- Drives the waist of a robot arm from a servo motor whose shaft points down. Depths are from the motor's face, on its axis.
- Mates with a gear of 78 teeth, module 2, 20°, 109 mm away, between depths 41 and 57.
- Motor shaft: 22 mm, from a shoulder at 8 to its end at 55; 6 mm key; M6 thread in the end.
- A 40 mm lip seal runs between depths 13 and 20. Below it is grease, which must not creep up the keyway.
- Room in the housing: radius 40, down to depth 71.
- Torque 4.8 N m rated, 14 at peak, reversing, 3000 rpm.
- Play counts: 1 mm at the teeth is about 0.56 mm at the arm's end.
- 400 a year.

Centre distance fixes the teeth: 2 × 109 / 2 − 78 = 31. They are 18 mm wide, 1 mm past the mating gear on each side. At peak they carry 14 / 0.031 = 450 N.

That is light enough for tempered 42CrMo4 without hard teeth. The blank is turned from tempered bar, the keyway is broached, and the teeth are hobbed last, so no quench distorts them. Each tooth is thinned by only 0.04 mm, to keep play small. The one hardened place is the 40 mm hub where the lip runs. It is ground in the same holding as the 22 mm bore, so the seal sees no runout.

The hub reaches up to the shaft's shoulder. At the bottom, a cup of 30 mm bore and 10 mm depth surrounds the end screw. A press-in cap closes it and shuts the keyway off from the grease. The cup ends at depth 68, inside the room.

CAD program (build123d, mm):

```python
"""Waist pinion. z = 0 is the lower end of its teeth, at depth 58; z points up, to the motor."""

import math
from collections import namedtuple
from build123d import *

UP = (0, 0, 1)
DOWN = (0, 0, -1)
FRONT = (1, 0, 0)
FAR = (0, 1, 0)


def polar(radius, angle):
    return radius * math.cos(math.radians(angle)), radius * math.sin(math.radians(angle))


LEAD = 0.5
PITCH = {3: 0.5, 4: 0.7, 5: 0.8, 6: 1, 8: 1.25, 10: 1.5, 12: 1.75, 14: 2}
TAP_DRILL = {3: 2.5, 4: 3.3, 5: 4.2, 6: 5, 8: 6.8, 10: 8.5, 12: 10.2, 14: 12}
DRILL_POINT = 140
Servo = namedtuple("Servo", "frame flange body pilot pilot_h circle bolt shaft length shoulder key key_l tap stator brake total cap")
BIG_SERVO = Servo(130, 12, 124, 110, 5, 145, 8, 22, 55, 8, 6, 32, 6, 112, 145, 180, 88)  # waist and shoulder
DECK = 85
GEAR_MODULE, GEAR_TEETH, PINION_TEETH, BACKLASH = 2, 78, 31, 0.04  # the backlash comes off each wheel: 0.045 at full reach
GEAR_Z = 41
GEAR_FACE = 16
ADAPTER_T = 13


def on(origin, out, x_dir=None):
    """A plane at origin whose z points along out."""
    return Plane(origin, x_dir=x_dir or (FAR if abs(Vector(out).X) > 0.99 else (Vector(FRONT) - Vector(out) * Vector(out).X).normalized()), z_dir=out)


def stretches(points, closed=True):
    """Lines and arcs (start, middle or None, end) through points; a third number rounds that corner, or chamfers it if negative."""
    knots = []
    for k, point in enumerate(points):
        here, size = Vector(*point[:2]), point[2] if len(point) > 2 else 0
        if not size or not closed and k in (0, len(points) - 1):
            knots.append((here, None, here))
            continue
        back, ahead = ((Vector(*points[(k + step) % len(points)][:2]) - here).normalized() for step in (-1, 1))
        half = math.radians(back.get_angle(ahead)) / 2
        leg = size / math.tan(half) if size > 0 else -size
        crown = here + (back + ahead).normalized() * (size / math.sin(half) - size) if size > 0 else None
        knots.append((here + back * leg, crown, here + ahead * leg))
    found = [part for k, knot in enumerate(knots) for part in (knot, (knot[2], None, knots[(k + 1) % len(knots)][0]))]
    return [part for part in (found if closed else found[:-1]) if (part[0] - part[2]).length > 1e-6]


def outline(points, plane=Plane.XY):
    return plane * Face(Wire([Edge.make_three_point_arc(a, m, b) if m else Edge.make_line(a, b) for a, m, b in stretches(points)]))


def oblong(x0, x1, y0, y1, radius=0):
    return [(x0, y0, radius), (x1, y0, radius), (x1, y1, radius), (x0, y1, radius)]


def spin(profile, plane=Plane.XY, mode=Mode.ADD):
    """Revolves a profile of (radius, height) about the plane's z."""
    return revolve(plane * outline(profile, Plane.XZ), Axis(plane.origin, plane.z_dir), mode=mode)


def raise_from(points, plane, height, draft=0, mode=Mode.ADD):
    """Extrudes an outline along the plane's z, or against it if height is negative."""
    return extrude(outline(points, plane), abs(height), dir=plane.z_dir * math.copysign(1, height), taper=draft, mode=mode)


def stations(first, last, count):
    return [first + (last - first) * k / (count - 1) for k in range(count)]


Cut = namedtuple("Cut", "kind at out size depth rise through extra", defaults=(0, False, 0))


def seat(at, out, d, depth, lead=LEAD, through=False):
    return Cut("seat", at, out, d, depth, 0, through, lead)


def core_drill(cut):
    """Diameter and depth of the drilling under a tap or a reamer."""
    if cut.kind == "tap":
        return TAP_DRILL[cut.size] if cut.extra == PITCH.get(cut.size) else cut.size - cut.extra, cut.depth + 2 * cut.extra
    return round(cut.size - 0.2, 1), cut.depth + 1


def cutter(cut):
    """The metal that a feature takes away."""
    place = on(cut.at, cut.out)
    if isinstance(cut.size, tuple):
        return Solid.extrude(outline(oblong(-cut.size[0] / 2, cut.size[0] / 2, -cut.size[1] / 2, cut.size[1] / 2, cut.extra), place), place.z_dir * cut.rise)
    r, cone = cut.size / 2, 1 / math.tan(math.radians(DRILL_POINT / 2))
    if cut.kind == "face":
        side = [(r, cut.rise), (r, 0), (0, 0)]
    elif cut.kind == "pocket":
        side = [(r, cut.rise), (r, -cut.depth, cut.extra), (0, -cut.depth)]
    elif cut.kind == "seat":
        side = [(r + cut.extra, 0)] * (cut.extra > 0) + [(r, -cut.extra), (r, -cut.depth), (0, -cut.depth)]
    elif cut.through:
        side = [(r, 0), (r, -cut.depth), (0, -cut.depth)]
    elif cut.kind == "drill":
        side = [(r, 0), (r, -cut.depth), (0, -cut.depth - r * cone)]
    else:
        d, deep = core_drill(cut)
        side = [(r, 0), (r, -cut.depth), (d / 2, -cut.depth), (d / 2, -deep), (0, -deep - d / 2 * cone)]
    return Solid.revolve(place * outline([(0, side[0][1]), *side], Plane.XZ), 360, Axis(place.origin, place.z_dir))


def machine(cuts):
    """Takes the features off the part in hand: faces first, then pockets and seats, then holes."""
    for kinds in (("face",), ("pocket",), ("seat",), ("drill", "ream", "tap")):
        if tools := [cutter(cut) for cut in cuts if cut.kind in kinds]:
            add(tools, mode=Mode.SUBTRACT)


def gear_outline(teeth):
    """Involute teeth of 20 degrees; the first points along x."""
    pitch_r, pressure = GEAR_MODULE * teeth / 2, math.radians(20)
    base, root, tip = pitch_r * math.cos(pressure), pitch_r - 1.25 * GEAR_MODULE, pitch_r + GEAR_MODULE
    involute = lambda a: math.tan(a) - a
    half = lambda r: math.degrees((math.pi * GEAR_MODULE / 2 - BACKLASH) / 2 / pitch_r + involute(pressure) - involute(math.acos(base / r)))
    start = max(base, root + 0.35 * GEAR_MODULE)
    flank = [(root, half(start) + math.degrees(0.22 * GEAR_MODULE / root))] + [(r, half(r)) for r in stations(start, tip, 5)]
    edges = []
    for k in range(teeth):
        turn, step = k * 360 / teeth, 360 / teeth
        rise, fall = [polar(r, turn - a) for r, a in flank], [polar(r, turn + a) for r, a in flank[::-1]]
        edges += [Edge.make_spline([Vector(p) for p in rise]), Edge.make_three_point_arc(rise[-1], polar(tip, turn), fall[0]),
                  Edge.make_spline([Vector(p) for p in fall]), Edge.make_three_point_arc(fall[-1], polar(root, turn + step / 2), polar(root, turn + step - flank[0][1]))]
    return Face(Wire(edges))


GEAR_TIP, PINION_TIP = (GEAR_MODULE * (teeth + 2) / 2 for teeth in (GEAR_TEETH, PINION_TEETH))
PINION_Z, PINION_FACE, PINION_HUB = GEAR_Z - 1, GEAR_FACE + 2, 40
PINION_CUP, PINION_CAP = 10, 30  # a cup round the end screw; its cap keeps the grease out of the keyway
PINION_L = DECK + ADAPTER_T - BIG_SERVO.shoulder - PINION_Z
PINION = [(BIG_SERVO.shaft / 2, 0, -LEAD), (PINION_CAP / 2, 0), (PINION_CAP / 2, -PINION_CUP, -LEAD), (PINION_HUB / 2, -PINION_CUP, -LEAD), (PINION_HUB / 2, 0), (PINION_TIP, 0),
          (PINION_TIP, PINION_FACE), (PINION_HUB / 2, PINION_FACE), (PINION_HUB / 2, PINION_L, -1.5), (BIG_SERVO.shaft / 2, PINION_L, -LEAD)]


def keyway_top(servo):
    """From the axis to the floor of a hub's keyway, DIN 6885."""
    return servo.shaft / 2 + servo.key / 2 - 0.2


with BuildPart() as pinion:
    extrude(gear_outline(PINION_TEETH), PINION_FACE, dir=UP)
    spin([(0, PINION_FACE), *PINION[7:9], (0, PINION_L)])
    spin(PINION[1:5])
    machine([seat((0, 0, 0), DOWN, BIG_SERVO.shaft, PINION_L), seat((0, 0, PINION_L), UP, BIG_SERVO.shaft, 2)])
    raise_from(oblong(0, keyway_top(BIG_SERVO), -BIG_SERVO.key / 2, BIG_SERVO.key / 2), Plane.XY, PINION_L, mode=Mode.SUBTRACT)

result = pinion.part
```
